Each of the two level rails on a forklift's carriage needs stiffening between the two cheeks that hold it.

Datum: the rail's back face and its centre line.

- The rail is 76 mm high. The cheeks' inner faces are 620 mm apart.
- Two forks slide along the rail. Each pushes or pulls it level, at right angles to its length, with 12 kN. They can stand 300 mm apart and up to 100 mm off the middle. On the upper rail each also hangs with 8 kN.
- Tapped M8 holes come through the rail's back on its centre line.
- A sliding frame fills the space on one side of the rail, up to the rail's edge.
- On the other side of the lower rail, a steel tie plate between the cheeks starts 28 mm from the centre line and runs back from the datum.
- Moving hoses pass 92 mm behind the datum.
- Rail and cheeks are weldable steel.
- 300 a year.

The forks bend the rail level, so the stiffener should be deep in that direction and thin in height. A flat bar of 60 × 20 mm with its narrow edge against the rail does that, and stays 32 mm clear of the hoses.

The worst moment is about 2.1 kN m, with the forks close together and off the middle. The bar's modulus is 20 × 60² / 6 = 12,000 mm³, so it would see about 175 MPa even if the rail gave no help. The upper rail also bends down under the forks' weight, by up to 1.4 kN m. Its own height takes that: its slotted section has a modulus of about 38,000 mm³ that way and sees about 37 MPa.

It sits 18 mm off the rail's centre line, on the side away from the sliding frame. It covers the band from 8 to 28 mm, which leaves the M8 holes open and stays within the rail's height. On the lower rail it lies against the tie plate.

S355 flat bar sawn to 620 mm needs no other work. Its ends are welded to the cheeks and its edge along the rail, and the lower bar is welded to the tie plate too.

The model, in CadQuery:

```python
"""Rail beam. y = 0 is the rail's back face; z = 0 is the bar's own mid-height, 18 mm off the rail's centre line."""

import cadquery as cq

CHEEK_X = 310
RAIL_BEAM = (60, 20)

depth, height = RAIL_BEAM
result = cq.Workplane("XY").box(2 * CHEEK_X, depth, height, centered=(True, False, True))
```
